A charging cart's cabinet opening is 543 mm wide and 1,100 high, closed by two doors. This is the right-hand one, which carries the lock. It turns on 8 mm pins 255.5 mm from the opening's centreline and 10 mm behind the cabinet's face, in bushes needing 9 mm holes; washers, bush flanges and end play take 2.4 mm at each end. It must open 100 degrees. Shut, it lies flush and presses on 24 mm wide rubber buffers on the centreline, near top and bottom, whose squeezed faces are 28 mm behind the cabinet's face. The lock has a 16 mm square neck, 37.5 mm from the centreline and 590 above the opening's floor, and an M4 tail screw 97 mm below. Its 13 x 4 mm rods leave at top and bottom, 25.5 and 49.5 mm from the centreline and 21 behind the face. An earth strap from the cabinet ends on an M4 self-clinching stud in the door's top wall, 177.5 mm from the centreline and 14 behind the face; the stud needs a 4 mm hole. Warm air has to pass through, but no finger. A 600 N pull may act on the free edge. 4,000 a year.

The door is a pan of 1 mm DC01 steel, 266 x 1,095.2 x 28 mm. That leaves 4 mm at the post, 1.5 at the centreline and 2.4 above and below. The 28 mm walls give a thin sheet its stiffness, hold the bushes and house the lock's rods. Their corners are closed.

The free edge is returned inward by 10 mm. This gives the buffers a flat face to press on and stiffens the edge that gets pulled.

Air passes through four groups of slots, 4 x 24 mm, each three rows of thirty with 3 mm webs. The groups leave the lock's area solid. The lock's hole is 16.4 mm square, so the neck can't turn in it. The rod slots are 13.8 x 4.6, which leaves play after coating. With 360 equal slots a turret punch is the natural choice, followed by the press brake, welding of the fittings and powder coat.

The part in FreeCAD (millimetres):

```python
"""Locking leaf.

The origin is the middle of its outer face, 134.5 mm right of the opening's
centreline and 550 above the opening's floor. The hinge lies toward +x, the
cabinet's inside toward +y. FLOOR, HEAD and LOCK_Z are heights above the ground.
"""

import FreeCAD as App
import Part
from FreeCAD import Vector

WIDTH = 575
HEIGHT = 1300
SHEET = 1
PLATE = 3
SETBACK = 2.5  # a flange ends this far short of a corner, as bend relief
CORNER = SHEET + 0.2  # at a closed corner both walls end this far short of it
UNDERSIDE = 160
BAND = 20
POST = 16
FLOOR, HEAD = UNDERSIDE + BAND, HEIGHT - BAND
MIDDLE, OPENING = (FLOOR + HEAD) / 2, WIDTH / 2 - POST
STUD = 4
PANEL_HOLE = 5.5
SLOT, SLOT_PITCH, SLOT_ROWS = (4, 24), (7, 30), 3
LEAF_SLOTS, LEAF_VENT_PITCH = 30, 313
PANEL_PLAY = 0.4
STRAP_IN = 90
THRUST = 1.6
BUSH_FLANGE = 0.8
GAP, HINGE_GAP, MEETING_GAP = THRUST + BUSH_FLANGE, 4, 3
LEAF_W, LEAF_H, LEAF_D = OPENING - HINGE_GAP - MEETING_GAP / 2, HEAD - FLOOR - 2 * GAP, 28
PIN_IN = 12
PIN_Y = 10
BUSH_D = 9
LEAF_RETURN = 10
LOCK_IN = 36
LOCK_Z = 770
BARREL = 16
KEY_Y = -97
ROD_X = 12
ROD_W = 13
ROD_T = 4
ROD_DEPTH = 19
ROD_Y = ROD_DEPTH + ROD_T / 2
ROD_SLOT = (ROD_W + 0.8, ROD_T + 0.6)
BEND = 2 * SHEET  # outer bend radius; the inner one is SHEET


def line(x1, y1, x2, y2):
    return Part.makeLine(Vector(x1, y1, 0), Vector(x2, y2, 0))


def quarter(x, y, radius, start):
    """A quarter circle about (x, y), counterclockwise from the start angle."""
    return Part.makeCircle(radius, Vector(x, y, 0), Vector(0, 0, 1), start, start + 90)


def prism(edges, length):
    """A closed outline extruded along z, centred on the XY plane."""
    face = Part.Face(Part.Wire(edges))
    face.translate(Vector(0, 0, -length / 2))
    return face.extrude(Vector(0, 0, length))


def block(dx, dy, dz, centre):
    """A box centred on a point."""
    return Part.makeBox(dx, dy, dz, centre - Vector(dx / 2, dy / 2, dz / 2))


def folded(length, w, h):
    """A sheet with a flange folded up at both ends, centred on the XY plane."""
    return prism(
        [
            line(-w / 2, h, -w / 2, BEND),
            quarter(-w / 2 + BEND, BEND, BEND, 180),
            line(-w / 2 + BEND, 0, w / 2 - BEND, 0),
            quarter(w / 2 - BEND, BEND, BEND, 270),
            line(w / 2, BEND, w / 2, h),
            line(w / 2, h, w / 2 - SHEET, h),
            line(w / 2 - SHEET, h, w / 2 - SHEET, BEND),
            quarter(w / 2 - BEND, BEND, SHEET, 270),
            line(w / 2 - BEND, SHEET, -w / 2 + BEND, SHEET),
            quarter(-w / 2 + BEND, BEND, SHEET, 180),
            line(-w / 2 + SHEET, BEND, -w / 2 + SHEET, h),
            line(-w / 2 + SHEET, h, -w / 2, h),
        ],
        length,
    )


edge = -LEAF_W / 2

# The pan: a sheet on y = 0 with four flanges
leaf = folded(LEAF_H - 2 * SETBACK, LEAF_W, LEAF_D)
cross = folded(LEAF_W - 2 * SETBACK, LEAF_H, LEAF_D)
cross.rotate(Vector(0, 0, 0), Vector(0, 1, 0), 90)

# The four walls of the pan, lengthened until they meet
walls = []
wall_h = LEAF_D - SETBACK
wall_y = LEAF_D - wall_h / 2
for s in (-1, 1):
    side = Vector(s * (LEAF_W - SHEET) / 2, wall_y, 0)
    walls.append(block(SHEET, wall_h, LEAF_H - 2 * CORNER, side))
    end = Vector(0, wall_y, s * (LEAF_H - SHEET) / 2)
    walls.append(block(LEAF_W - 2 * CORNER, wall_h, SHEET, end))
leaf = leaf.multiFuse([cross] + walls)

# The return along the meeting edge
leaf = leaf.cut(block(2 * SHEET, 2 * SETBACK, 2 * LEAF_H, Vector(edge, LEAF_D, 0)))
meeting_return = prism(
    [
        line(edge, LEAF_D / 2, edge, LEAF_D - BEND),
        quarter(edge + BEND, LEAF_D - BEND, BEND, 90),
        line(edge + BEND, LEAF_D, edge + LEAF_RETURN, LEAF_D),
        line(edge + LEAF_RETURN, LEAF_D, edge + LEAF_RETURN, LEAF_D - SHEET),
        line(edge + LEAF_RETURN, LEAF_D - SHEET, edge + BEND, LEAF_D - SHEET),
        quarter(edge + BEND, LEAF_D - BEND, SHEET, 90),
        line(edge + SHEET, LEAF_D - BEND, edge + SHEET, LEAF_D / 2),
        line(edge + SHEET, LEAF_D / 2, edge, LEAF_D / 2),
    ],
    LEAF_H - 2 * SETBACK,
)
leaf = leaf.fuse(meeting_return).removeSplitter()

# Hinge bushes at both ends, strap stud at the top
holes = [
    Part.makeCylinder(BUSH_D / 2, 2 * LEAF_H, Vector(LEAF_W / 2 - PIN_IN, PIN_Y, -LEAF_H)),
    Part.makeCylinder(
        STUD / 2, 2 * PLATE, Vector(LEAF_W / 2 - STRAP_IN, LEAF_D / 2, LEAF_H / 2 - PLATE)
    ),
]

# Lock neck, tail screw and rods
x, z = LOCK_IN - LEAF_W / 2, LOCK_Z - MIDDLE
holes.append(block(BARREL + PANEL_PLAY, 2 * PLATE, BARREL + PANEL_PLAY, Vector(x, 0, z)))
holes.append(
    Part.makeCylinder(PANEL_HOLE / 2, 2 * PLATE, Vector(x, -PLATE, z + KEY_Y), Vector(0, 1, 0))
)
for s in (-1, 1):
    holes.append(block(*ROD_SLOT, 2 * PLATE, Vector(x - s * ROD_X, ROD_Y, s * LEAF_H / 2)))

# Vents
for i in range(4):
    vent_z = LEAF_VENT_PITCH * (i - 1.5)
    for row in range(SLOT_ROWS):
        slot_z = vent_z + SLOT_PITCH[1] * (row - (SLOT_ROWS - 1) / 2)
        for column in range(LEAF_SLOTS):
            slot_x = SLOT_PITCH[0] * (column - (LEAF_SLOTS - 1) / 2)
            holes.append(block(SLOT[0], 2 * PLATE, SLOT[1], Vector(slot_x, 0, slot_z)))

result = leaf.cut(holes)
Part.show(result)
```
